This part closes a small robot's gearbox on the side away from the wheel. x runs from the output shaft toward the motor; z runs from the seam into the lid; mm.

- The base has pegs 1.5 diameter, 2.5 long, at (-8.2, ±8.3) and (23.7, ±9), and screw pilots for 1.7 x 14 screws at (23.1, ±5.4).
- Output shaft 5.4 diameter at z 14.4, growing toward its gear with 0.6° of draft, up to 15 N here. Its gear, radius 9.6, ends at z 7.9, with a recess of radius 6.6 down to z 7.0.
- Gear pin 2 diameter at x 12, ending at z 10.4, about 7 N. Its gear ends at z 7.8.
- Flat outside at z 9.4, 22.5 high; M3 screws cross at x 20.5, y ±8.75.
- A disc turns outside from z 14.4.
- Motor 20.1 round, 15.1 over flats, front at x 25.2, boss 6.1 x 1.6. Its strap has a window 4.8 wide from x 30.2 to 35.1.
- 40,000 a year.

The pin is the difficulty: it ends 1 mm beyond the lid's flat outside. A peg, 4 mm across and 2 mm high, carries its socket on through the wall and stays 3 mm clear of the turning disc. The pin enters by 2.4 mm without play, and 7 N presses on it with under 2 MPa.

The shaft's boss dips into the gear's recess and stops 0.1 mm above its floor. That lengthens the bearing to 2.3 mm within the fixed width. At 15 N the pressure is 15 / (5.5 x 2.3) = 1.2 MPa, which greased ABS can take, with 0.12 mm of play.

The lid is moulded in ABS, open and shut, with 0.6° of draft. Holes of 1.6 mm take the pegs. The screws pass through 1.9 mm holes, and their heads sink into 1.7 mm deep seats, so the outside stays flat. The neck locates the motor's flats and carries a ramped hook for the strap.

CAD program (CadQuery, mm):

```python
"""Case lid. The inner half, on the encoder disc's side. The gear pin's socket runs on into its peg."""

from math import radians, tan
import cadquery as cq

DRAFT = 0.6  # degrees, on moulded walls
SLIP = 0.1  # locating fits in mouldings
LEAD_IN = 0.3
ROOT_R = 0.35  # inside corners of mouldings
CASE_W, CASE_H = 18.8, 22.5
CASE_NOSE, CASE_BACK, NOSE_R = 11, 26, 4.5
CASE_EDGE_R = 0.5
SEAM = 0.1  # each half's share of the seam line
NECK_END, NECK_FLAT = 37, 8.7
LUG_L, LUG_W, LUG_T, LUG_GAP, LUG_HOLE, LUG_R = 4, 5, 1.4, 0.2, 2.2, 1
HOOK_X, HOOK_L, HOOK_W, HOOK_H = 30.5, 3.2, 4, 2
HOOK_WINDOW = 2
MOUNT_X, MOUNT_PITCH, MOUNT_HOLE = 20.5, 17.5, 3.1  # TT gearmotor's M3 mounting holes
PIN_X = 12  # centre distance of all spur pairs
PEG_D, PEG_H = 4, 2  # on the lid; it houses the gear pin's loaded end
CASE_WALL = 1.2  # thickness of the flat outer wall
ROOM_R = 10
ROOM_SIDE = [(17.9, ROOM_R), (17.9, 7.4), (21.3, 4.4), (21.3, 3.5), (24, 3.5)]  # round the screw bosses
DOWELS = ((-8.2, 8.3), (23.7, 9))
DOWEL_D = 1.5
CASE_SCREW_AT = (23.1, 5.4)
CASE_SCREW_HOLE = 1.9
CASE_SCREW_SEAT = (3.5, 1.7)
PIN_D = 2
PIN_TOP = 10.4
PIN_END_PLAY = 0.3
PIN_BOSS_D = 4.4
SHAFT_BOSS_D = 8.4
FLOOR_Z = CASE_W / 2 - CASE_WALL
BORE_PLAY = 0.12  # on the diameter, in each greased bore; the bores follow the draft of their journals
END_PLAY = 0.1  # between the shaft's boss and the floor of the output gear's recess
STACK_PLAY = 0.2  # between two gears, and between the third gear and the lid
SECOND_Z = (-1.3, 1.2, 5.2)  # wheel from, wheel to, pinion end
THIRD_Z = (3.6, 4.9, 7.8)
OUTPUT_Z = (SECOND_Z[2] + STACK_PLAY, 7.9)
WEB_RECESS = (4.6, 6.6, 0.9)  # inner radius, outer radius, depth
SHAFT_D = 5.4
SHAFT_OUT = 9
WHEEL_FLAT_L, DISC_FLAT_L = 7.5, 4  # the encoder disc stops on the shoulder behind its flats
SHAFT_END = CASE_W / 2 + SHAFT_OUT
WHEEL_SHOULDER, DISC_SHOULDER = WHEEL_FLAT_L - SHAFT_END, SHAFT_END - DISC_FLAT_L
MOTOR_X = 25.2
MOTOR_D = 20.1
MOTOR_FLATS = 15.1
MOTOR_BOSS = (6.1, 1.6)
SIDES = (-1, 1)


def lean(height):
    """What a drafted wall leans in over its height."""
    return height * tan(radians(DRAFT))


def both_sides(x, y):
    return [(x, side * y) for side in SIDES]


def core_pins(spots, diameter, bottom, top):
    """Moulded holes: they have that diameter at the bottom and open by the draft toward the top."""
    return (
        cq.Workplane("XY", origin=(0, 0, bottom))
        .pushPoints(spots)
        .circle(diameter / 2)
        .extrude(top - bottom, taper=-DRAFT)
    )


def journal_d(z):
    """The output shaft's diameter at z: it grows by the draft from each shoulder toward the gear."""
    return SHAFT_D + 2 * lean(z - WHEEL_SHOULDER if z < OUTPUT_Z[0] else DISC_SHOULDER - z)


def journal_bore(mouth, end):
    """A running bore for the output shaft between two heights, with a lead-in at its mouth."""
    throat = mouth + (LEAD_IN if end > mouth else -LEAD_IN) / 2
    radius = lambda z: (journal_d(z) + BORE_PLAY) / 2
    return (
        cq.Workplane("XZ")
        .polyline([(0, mouth), (radius(mouth) + LEAD_IN / 2, mouth), (radius(throat), throat), (radius(end), end), (0, end)])
        .close()
        .revolve(360, (0, 0, 0), (0, 1, 0))
    )


def plain_bore(diameter, bottom, top):
    """A straight bore with a lead-in at its lower end."""
    r = diameter / 2
    return (
        cq.Workplane("XZ")
        .polyline([(0, bottom), (r + LEAD_IN, bottom), (r, bottom + LEAD_IN), (r, top), (0, top)])
        .close()
        .revolve(360, (0, 0, 0), (0, 1, 0))
    )


def gear_room():
    """The hollow of a case half that the gears turn in."""
    (main_x, _), (x1, y1), (x2, y2), _, (end_x, end_y) = ROOM_SIDE
    # the slanted walls run on into the main room
    back_x, back_y = x1 - (x2 - x1) / 2, y1 - (y2 - y1) / 2
    main = (
        cq.Workplane("XY")
        .moveTo(0, ROOM_R)
        .lineTo(main_x, ROOM_R)
        .lineTo(main_x, -ROOM_R)
        .lineTo(0, -ROOM_R)
        .threePointArc((-ROOM_R, 0), (0, ROOM_R))
        .close()
        .extrude(FLOOR_Z, taper=DRAFT)
    )
    slanted = (
        cq.Workplane("XY")
        .polyline([(back_x, -back_y), (x2, -y2), (x2, y2), (back_x, back_y)])
        .close()
        .extrude(FLOOR_Z, taper=DRAFT)
    )
    tip = (
        cq.Workplane("XY")
        .moveTo((back_x + end_x) / 2, 0)
        .rect(end_x - back_x, 2 * end_y)
        .extrude(FLOOR_Z, taper=DRAFT)
    )
    return (
        main.union(slanted)
        .union(tip)
        .edges()
        .filter(lambda edge: edge.Center().z > 0.1 and (edge.Center().z > FLOOR_Z - 0.1 or edge.Center().x > 1))
        .fillet(ROOT_R)
    )


def motor_room():
    """The hollow of a case half's neck, with the seat for the motor's front boss and a lead-in at its mouth."""
    end = NECK_END + 1
    flat = (MOTOR_FLATS + SLIP) / 2
    seat = MOTOR_X - lean(flat) / 2
    room = (
        cq.Workplane("XY")
        .moveTo((seat + end) / 2, 0)
        .rect(end - seat, CASE_H)
        .extrude(flat, taper=DRAFT)
        .intersect(cq.Workplane("YZ").circle((MOTOR_D + SLIP) / 2).extrude(end))
    )
    boss = (
        cq.Workplane("YZ", origin=(seat + CASE_WALL, 0, 0))
        .circle((MOTOR_BOSS[0] + SLIP) / 2)
        .extrude(-3 * CASE_WALL)
    )
    inward = cq.Plane(origin=(NECK_END, 0, 0), xDir=(0, 1, 0), normal=(-1, 0, 0))
    mouth_d = MOTOR_D + 2 * LEAD_IN
    mouth = (
        cq.Workplane(inward)
        .circle(mouth_d / 2)
        .extrude(3 * LEAD_IN, taper=25)
        .intersect(
            cq.Workplane(inward)
            .rect(mouth_d + 1, MOTOR_FLATS + 2 * LEAD_IN)
            .extrude(3 * LEAD_IN, taper=25)
        )
    )
    return room.union(boss).union(mouth)


def case_half():
    """What base and lid share; both are built with the seam at z = 0 and the outer face on top."""
    neck = (
        cq.Workplane("XY")
        .moveTo((CASE_BACK - 1 + NECK_END) / 2, 0)
        .rect(NECK_END - CASE_BACK + 1, CASE_H + 1)
        .extrude(NECK_FLAT, taper=DRAFT)
        .intersect(cq.Workplane("YZ").circle(CASE_H / 2 - SEAM).extrude(NECK_END + 1))
    )
    outline = (
        cq.Sketch()
        .push([((CASE_BACK - CASE_NOSE) / 2, 0)])
        .rect(CASE_NOSE + CASE_BACK, CASE_H)
        .reset()
        .vertices("<X")
        .fillet(NOSE_R)
        .reset()
    )
    lug = (
        cq.Workplane("XY", origin=(-CASE_NOSE - LUG_L, 0, LUG_GAP))
        .box(LUG_L + CASE_WALL / 2, LUG_W, LUG_T, centered=(False, True, False))
        .edges("|Z and <X")
        .fillet(LUG_R)
        .moveTo(LUG_L / 2, 0)
        .circle(LUG_HOLE / 2)
        .cutBlind(LUG_T)
    )
    # hook for the strap, with a ramp toward the motor
    hook = (
        cq.Workplane("XZ", origin=(HOOK_X, 0, NECK_FLAT))
        .polyline([(0, 0), (HOOK_L, 0), (HOOK_L / 3, HOOK_H), (LEAD_IN, HOOK_H), (0, HOOK_H - LEAD_IN)])
        .close()
        .extrude(HOOK_W / 2, both=True)
    )
    window = cq.Workplane("XY", origin=(HOOK_X - HOOK_WINDOW / 2, 0, NECK_FLAT - 2 * CASE_WALL)).box(
        HOOK_WINDOW, HOOK_W, 2 * CASE_WALL, centered=(True, True, False)
    )
    return (
        cq.Workplane("XY")
        .placeSketch(outline)
        .extrude(CASE_W / 2, taper=DRAFT)
        .edges(">Z")
        .fillet(CASE_EDGE_R)
        .edges("<Z")
        .chamfer(SEAM)
        .union(neck)
        .union(lug)
        .union(hook)
        .cut(window)
        .cut(gear_room())
        .cut(motor_room())
        .cut(core_pins(both_sides(MOUNT_X, MOUNT_PITCH / 2), MOUNT_HOLE, 0, CASE_W / 2))
    )


def dowel_spots():
    return [spot for pair in DOWELS for spot in both_sides(*pair)]


pin_z, shaft_z = THIRD_Z[2] + STACK_PLAY, OUTPUT_Z[1] - WEB_RECESS[2] + END_PLAY
peg = (
    cq.Workplane("XY", origin=(PIN_X, 0, CASE_W / 2))
    .circle(PEG_D / 2)
    .extrude(PEG_H)
    .faces(">Z")
    .edges()
    .fillet(CASE_EDGE_R)
)
lid = case_half().union(peg)
for x, z, diameter in ((PIN_X, pin_z, PIN_BOSS_D), (0, shaft_z, SHAFT_BOSS_D)):
    lid = lid.union(cq.Workplane("XY", origin=(x, 0, z)).circle(diameter / 2).extrude(FLOOR_Z - z))
lid = (
    lid.cut(journal_bore(shaft_z, CASE_W / 2))
    .cut(plain_bore(PIN_D, pin_z, PIN_TOP + PIN_END_PLAY).translate((PIN_X, 0, 0)))
    .cut(core_pins(both_sides(*CASE_SCREW_AT), CASE_SCREW_HOLE, 0, CASE_W / 2))
    .cut(core_pins(both_sides(*CASE_SCREW_AT), CASE_SCREW_SEAT[0], CASE_W / 2 - CASE_SCREW_SEAT[1], CASE_W / 2))
    .cut(core_pins(dowel_spots(), DOWEL_D + SLIP, 0, CASE_W / 2))
)

result = lid
```
